This is the handle of a child's magnetic pen, 200,000 a year. Measured backward from the nose's rear face, it joins a nose with a 5.0 mm socket, 6.7 mm deep, and must back up a 3 mm magnet whose rear end lies 6.5 mm in front of that face; at its tail it takes a cap with a 6.7 × 5 mm plug and an 8.7 mm shoulder, and in front of the plug a 6.4 mm cord knot. Nose and tip add 17 mm and the cap 2.5 mm. The pen is kept in a 100 mm trough by two pairs of nibs, 9.0 mm apart, 24 mm to one side and 28 mm to the other side of the trough's middle, whichever way round it lies, and either end may be pulled with 90 N.

Either way round, one pair of nibs must find the thick part. With a barrel 69.5 mm long the pen measures 89 mm and can shift 11 mm in the trough. A 9.2 mm belly from 42 to 62 mm stays under one pair over all of that, and snaps in by 0.1 mm a side.

In front, a 4.9 mm spigot, 6.4 mm long, is cemented into the nose and ends 0.1 mm behind the magnet, so it takes the writing force. A 90 N pull shears the cement at 90 / (π × 4.9 × 6.4) = 0.9 MPa.

The barrel is injection moulded in ABS, lying down. The bore tapers from 6.8 to 5.6 mm so that its long core draws out, and the hole through the spigot lets a second pin steady that core's tip. The tail's wall is thin, about 1 mm.

The part in FreeCAD (millimetres):

```python
"""Pen barrel. Lies along x. The end of its spigot backs the magnet; the bore takes the cord's knot."""

import math

import FreeCAD as App
import Part
from FreeCAD import Vector

WALL = 1.8
PIN_PLAY = 0.1
PEN_L = 72
FRONT_D = 7.8
BELLY_FROM = 42
BELLY_TO = 62
BELLY_D = 9.2
TAIL_D = 8.7
CAP_L = 2.5
COLLAR_L = 1.5
NECK_L = 8
DOME_L = 6
TIP_IN = 2
TIP_HEAD_T = 1
MAGNET_L = 6
BORE_D = 6.8
BORE_END_D = 5.6
SPIGOT_D = 4.9
SPIGOT_HOLE_D = 1.8
BARREL_L, NOSE_L = PEN_L - CAP_L, COLLAR_L + NECK_L + DOME_L
SPIGOT_L = NOSE_L - TIP_IN - TIP_HEAD_T - MAGNET_L - PIN_PLAY

sag = (BELLY_D - FRONT_D) / 8
front = Vector(0, FRONT_D / 2, 0)
belly_from = Vector(BELLY_FROM, BELLY_D / 2, 0)
belly_to = Vector(BELLY_TO, BELLY_D / 2, 0)
tail = Vector(BARREL_L, TAIL_D / 2, 0)

# The tail arc leaves the belly tangentially
tail_l = BARREL_L - BELLY_TO
drop = (BELLY_D - TAIL_D) / 2
tail_r = (tail_l**2 + drop**2) / (2 * drop)
half = math.asin(tail_l / tail_r) / 2
tail_mid = belly_to + Vector(tail_r * math.sin(half), -tail_r * (1 - math.cos(half)), 0)

outside = [
    Part.Arc(front, Vector(BELLY_FROM / 2, BELLY_D / 2 - sag, 0), belly_from).toShape(),
    Part.LineSegment(belly_from, belly_to).toShape(),
    Part.Arc(belly_to, tail_mid, tail).toShape(),
]
inside = Part.makePolygon([
    tail,
    Vector(BARREL_L, BORE_D / 2, 0),
    Vector(WALL, BORE_END_D / 2, 0),
    Vector(WALL, SPIGOT_HOLE_D / 2 - 0.1, 0),
    Vector(-SPIGOT_L, SPIGOT_HOLE_D / 2, 0),
    Vector(-SPIGOT_L, SPIGOT_D / 2 - 0.07, 0),
    Vector(0, SPIGOT_D / 2, 0),
    front,
])
profile = Part.Face(Part.Wire(outside + inside.Edges))
barrel = profile.revolve(Vector(0, 0, 0), Vector(1, 0, 0), 360)

result = barrel
Part.show(result)
```
